- A fixed, heated recess in which loose metal blocks stand. It must also catch spills and let none through. 1,000 a year.
- Datum: centre of the face on which the blocks stand, front towards −x, mm.
- Above: a deck with its underside at z 41.6 and an opening of 106 × 316. A soft 6 × 6 seal between them is to be squeezed to 4.
- Below (the tray may reach down to z −14): a flat heater, 63.5 × 280, with M3 screws at x ±20, y ±38 and ±114; M4 posts at (±40, ±125); M3 screws for a cutoff at (−39, −15) and an earth tab at (−51, 80).
- A sensor bulb, 6 × 50, enters from the front at y 15, between heater and blocks. An M3 screw at y 21.2 keeps it in.
- Load 44 N on the floor and 80 N on the seal's seat, up to 130 °C.

Floor and walls in one casting leave no seam to leak. A356 suits a gravity die and conducts well. The die asks for 2° of draft.

- The floor is 11.5 mm thick. Its screw holes are 9.5 mm deep, so 2 mm stays unbroken under the wet side. The same thickness holds the bulb's 6.1 mm pocket, with 2.7 mm above and below.
- The pocket opens on a flat cut into the floor's front edge, where a screw and washer can seat.
- Inside, the floor measures 109 × 319 mm, 1.5 mm beyond the opening on every side. With the draft, the mouth lies 2.8 mm outside it, so the deck drips into the tray.
- Walls are 3.5 mm thick. A rim turns outward to carry the seal, with its top at z 37.6, 4 mm under the deck.
- Floor and underside are milled flat within 0.1 mm, as the heat passes there. They and the milled top of the rim stay bare; the rest is painted.

CAD program (CadQuery, mm):

```python
"""Heated tray. Floor and walls of the bay in one piece, with no seam or hole on the wet side.

Here z 0 is the underside; the brief's datum, the face on which the blocks stand, is at z 11.5.
"""

import cadquery as cq
from math import radians, tan

T = 1.2
DECK_Z = 102
FOOT_H = 11.5
FLOOR_Z = FOOT_H + T
BAY_W = 106
BAY_L = 316
BLOCK_H = 50.8
PROUD = 8
BLOCK_Z = DECK_Z + PROUD - BLOCK_H
M3 = 3
M4 = 4
TAP_DRILL = {M3: 2.5, M4: 3.3}
POST_H = 35
GASKET = 6
SQUEEZE = 2
TRAY_Z, OVERHANG = FLOOR_Z + POST_H, 1.5
TRAY_T, TRAY_H = BLOCK_Z - TRAY_Z, DECK_Z - T - GASKET + SQUEEZE - TRAY_Z
TRAY_W, TRAY_L, TRAY_R, FLOOR_R = BAY_W + 2 * OVERHANG, BAY_L + 2 * OVERHANG, 6.5, 1    # inside, at its floor
WALL, RIM_W, RIM_T, CAST_DRAFT, CAST_R, GATE_L = 3.5, 10, 4, 2, 3, 200
BLIND_DEPTH, BLIND_THREAD = 9.5, 8
BULB_L = 50
BULB_Y = 15
POCKET_D = 6.1
POCKET_TIP = 1.8
SEAT_X, SEAT_R, KEEPER_OFF = 1.5 - TRAY_W / 2 - WALL, 10, 6.2       # a flat at its mouth; a screw and washer keep it in
CLAMP_AT = [(x, y) for x in (-20, 20) for y in (-114, -38, 38, 114)]
POST_AT = [(x, y) for x in (-40, 40) for y in (-125, 125)]
HOOK_AT = (-39, -15)
BOND_AT = (-51, 80)
TAPPED = {M3: CLAMP_AT + [HOOK_AT, BOND_AT], M4: POST_AT}


def round_tray(off):
    """The outline that lies so far outside the tray's floor."""
    return cq.Sketch().rect(TRAY_W + 2 * off, TRAY_L + 2 * off).vertices().fillet(TRAY_R + off)


def tray_casting(stock=0, floor_r=FLOOR_R):
    """With stock on the underside, the floor and the rim."""
    slope, top = tan(radians(CAST_DRAFT)), TRAY_H + stock
    under_rim, floor = TRAY_H - RIM_T, TRAY_T + stock
    body = (
        cq.Workplane("XY", origin=(0, 0, -stock))
        .placeSketch(round_tray(WALL - (TRAY_T + stock) * slope))
        .extrude(top + stock, taper=-CAST_DRAFT)
    )
    rim = (
        cq.Workplane("XY", origin=(0, 0, under_rim))
        .placeSketch(round_tray(RIM_W))
        .extrude(RIM_T + stock, taper=-CAST_DRAFT)
    )
    cavity = (
        cq.Workplane("XY", origin=(0, 0, floor))
        .placeSketch(round_tray(stock * slope))
        .extrude(TRAY_H, taper=-CAST_DRAFT)
    )
    x, y = TRAY_W / 2 + RIM_W - 1, TRAY_L / 2 + RIM_W - 1
    return (
        body.union(rim)
        .edges(cq.selectors.BoxSelector((-x, -y, under_rim - 0.1), (x, y, under_rim + 0.1), boundingbox=True))
        .fillet(CAST_R)
        .cut(cavity)
        .faces(cq.selectors.NearestToPointSelector((0, 0, floor)))
        .edges()
        .fillet(floor_r)
    )


tray = tray_casting()
for d, places in TAPPED.items():
    tray = tray.cut(cq.Workplane("XY").pushPoints(places).circle(TAP_DRILL[d] / 2).extrude(BLIND_DEPTH))
    tray = tray.cut(cq.Workplane("XY").pushPoints(places).circle(d / 2).extrude(BLIND_THREAD))

seat = (
    cq.Workplane("XY", origin=(SEAT_X - SEAT_R, BULB_Y + KEEPER_OFF, 0))
    .slot2D(4 * SEAT_R, 2 * SEAT_R, 90)
    .extrude(TRAY_T)
)
keeper = cq.Workplane("YZ", origin=(SEAT_X, BULB_Y + KEEPER_OFF, TRAY_T / 2))
pocket = (
    cq.Workplane("XY", origin=(SEAT_X, BULB_Y, TRAY_T / 2))
    .polyline([(0, 0), (0, POCKET_D / 2), (BULB_L, POCKET_D / 2), (BULB_L + POCKET_TIP, 0)])
    .close()
    .revolve(360, (0, 0, 0), (1, 0, 0))
)
gate = (
    cq.Workplane("XY")
    .box(2 * RIM_T, GATE_L + 2, 2 * RIM_T)
    .translate((TRAY_W / 2 + RIM_W + RIM_T, 0, TRAY_H))
)

result = (
    tray.cut(seat)
    .cut(keeper.circle(TAP_DRILL[M3] / 2).extrude(BLIND_DEPTH))
    .cut(keeper.circle(M3 / 2).extrude(BLIND_THREAD))
    .cut(pocket)
    .cut(gate)    # the gate is milled off here
)
```
